Each finger of a prosthetic hand hangs on this part, which also guides the rod that bends it. 80 a year; indoors, dry. From the knuckle axis, x runs to the fingertip, z toward the palm.
- Fixed pins: 2.5 mm on the axis, where a plate pack 5.8 mm wide turns 90°; 2 mm at x 4.1, z −1.9.
- Rod on z 0: head 6.94 mm, neck 4.46 mm. Its cross pin travels from x −12.4 to −22.7. A slider on the neck comes forward to x −39.9. A link 17 mm long, 1.5 mm thick and 2.4 mm wide between its eyes joins the cross pin to the finger's crank pin, at radius 7 mm, 60° to 150° from x.
- Return spring, 6.8 mm outside, ending at x −38.3.
- Palm shell: seats at z 9, from x −20 to −10 and −31.5 to −28; a step at x −20, down to z 6.5; behind it a beam from x −23.3 to −20.8, down to z 5; an M2.5 screw at x −16.
- The finger's root, bored 16.5 mm, turns round the front.
- Loads: 420 N rearward on the knuckle pin; 10 N toward the back at x 96.

The part is a fork, a guide and a foot in one, so it is milled from 7075.

The fork is 6 mm wide for the 5.8 mm pack. At 9.2 mm overall, with cheeks rounded to 6.2 mm, it lets the 16.5 mm root turn freely round it. The rod's barrel is reamed 7 mm in through the fork, which leaves a groove 0.5 mm deep in each cheek. At the pin 1.1 mm remains, but only 0.8 mm in the cheek that has the pin's 0.3 mm lead-in. Half the load there gives 210 / (2.5 × 0.8) = 105 MPa, which 7075 carries easily.

The barrel ends in a 1.2 mm wall that seats the spring and guides the neck in a 4.5 mm hole. A slot 2.6 mm wide, cut through the barrel from the back up to z 4.3, lets the link swing, but in front that roof would be too low. With the knuckle bent 65°, the link's upper edge at x −11.5 stands at 8.52 × tan 19.7° + 1.2 / cos 19.7° = 4.33 mm, and would foul it by 0.03 mm. So from x −13 forward a 2.5 mm cutter takes the slot on to z 4.6, which clears the link by 0.27 mm. Cut so deep over its whole length, the slot would come within 0.1 mm of the hollow behind the shoulder.

A shoulder at x −20 bears on the shell's step, so the rearward pull doesn't shear the screw. It does stretch it, for the step bears 7.5 mm above the pin. A heel at x −31 to −28.5 reaches the second seat. With it, 10 N at the fingertip puts 10 × 126 / 13.8 = 91 N on the screw, and the rearward pull 420 × 7.5 / 13.8 = 228 N. Together that is 319 N, or 94 MPa on the 3.39 mm² of an M2.5 thread, which a steel screw carries easily.

CAD program (CadQuery, mm):

```python
"""Knuckle bracket."""

import math
import cadquery as cq

PLATE_T = 2
LINK_GAP = 1.8
PACK = 2 * PLATE_T + LINK_GAP
HINGE_D = 2.5
PIN_D = 2
TIGHT = 0.02
PIN_SEAT, HINGE_SEAT, LEAD_IN = PIN_D - TIGHT, HINGE_D - TIGHT, 0.3
BRACKET_PIN = (4.5, -25)
BRACKET_W, BRACKET_TOP, BRACKET_SCREW_X, BRACKET_END = 9.2, 9, -16, -39.5
BRIDGE_X, BARREL_D, BARREL_H, BARREL_END = (-20, -11.5), 7, 8.6, -38.3  # the barrel runs on through the cheeks, as two shallow grooves
BRACKET_CHEEK_R = 6.2
TOE_X = -10.2
HEEL_X = (-31, -28.5)  # the heel bears on the palm too, so the screw takes 9 times a push on the fingertip
ROD_NECK_D = 4.5


def polar(r, angle):
    return r * math.cos(math.radians(angle)), r * math.sin(math.radians(angle))


def belt(plane, *wheels):
    """The outline drawn tight round circles (x, y, r), counter-clockwise; a negative r is a hollow."""
    runs = []
    for (x0, y0, r0), (x1, y1, r1) in zip(wheels, wheels[1:] + wheels[:1]):
        dx, dy = x1 - x0, y1 - y0
        out = math.degrees(math.atan2(dy, dx) - math.acos((r0 - r1) / math.hypot(dx, dy)))
        (sx, sy), (ex, ey) = polar(r0, out), polar(r1, out)
        runs.append(((x0 + sx, y0 + sy), (x1 + ex, y1 + ey)))
    outline = cq.Workplane(plane).moveTo(*runs[0][0])
    for (_, end), (onward, _) in zip(runs, runs[1:] + runs[:1]):
        outline = outline.lineTo(*end)
        if math.dist(end, onward) > 1e-4:
            outline = outline.tangentArcPoint(onward, relative=False)
    return outline.close()


def bracket_outline():
    low, high = -BARREL_H / 2, BARREL_H / 2
    return belt("XZ", (BRACKET_END + 0.5, low + 0.5, 0.5), (-15, low - 1.6, -1.6), (-11.5, -6.2, 1), (-4, -6.2, 1), (-0.3, -7.9, -1.6), (0, 0, BRACKET_CHEEK_R), (-7.8, -0.7, -1.6), (-8.6, -0.7, -1.6),
                (TOE_X - 1, 3, 1), (TOE_X - 0.5, BRACKET_TOP - 0.5, 0.5), (BRIDGE_X[0] + 0.5, BRACKET_TOP - 0.5, 0.5), (BRIDGE_X[0] - 1.6, high + 1.6, -1.6),
                (HEEL_X[1] + 1.6, high + 1.6, -1.6), (HEEL_X[1] - 0.5, BRACKET_TOP - 0.5, 0.5), (HEEL_X[0] + 0.5, BRACKET_TOP - 0.5, 0.5), (HEEL_X[0] - 1.6, high + 1.6, -1.6), (BRACKET_END + 0.5, high - 0.5, 0.5))


FORK_W, TUNNEL = PACK + 0.2, (-20.5, 2.6, 4.3)  # the drive link swings in the tunnel: its end, width and height
TUNNEL_FRONT = (-13, 2.5, 4.6)  # the same where the link swings highest, by one plunge of the cutter

fork = cq.Workplane(origin=(BRIDGE_X[1] + 15, 0, 0)).box(30, FORK_W, 20).edges("|Z").fillet(2.1)
tunnel = cq.Workplane(origin=(TUNNEL[0] + 5, 0, TUNNEL[2])).slot2D(10, TUNNEL[1]).extrude(-15)
tunnel_front = (
    cq.Workplane(origin=(TUNNEL_FRONT[0] + TUNNEL_FRONT[1] / 2, 0, TUNNEL_FRONT[2]))
    .circle(TUNNEL_FRONT[1] / 2)
    .extrude(-15)
)
barrel = cq.Workplane("YZ", origin=(BARREL_END, 0, 0)).circle(BARREL_D / 2).extrude(BRACKET_CHEEK_R + 1 - BARREL_END)
rod_neck = cq.Workplane("YZ", origin=(BRACKET_END, 0, 0)).circle(ROD_NECK_D / 2).extrude(4)

bracket = (
    bracket_outline()
    .extrude(BRACKET_W / 2, both=True)
    .cut(fork)
    .cut(tunnel)
    .cut(tunnel_front)
    .cut(barrel)
    .cut(rod_neck)
)

# reamed holes with a lead-in
side = cq.Workplane("XZ", origin=(0, -BRACKET_W / 2, 0))
for at, d in (((0, 0), HINGE_SEAT), (polar(*BRACKET_PIN), PIN_SEAT)):
    bracket = bracket.copyWorkplane(side).pushPoints([at]).cskHole(d, round(d + 2 * LEAD_IN, 1), 90)

# tapped hole
top = cq.Workplane("XY", origin=(0, 0, BRACKET_TOP))
bracket = bracket.copyWorkplane(top).pushPoints([(BRACKET_SCREW_X, 0)]).hole(2.5, 5.7)

result = bracket
```
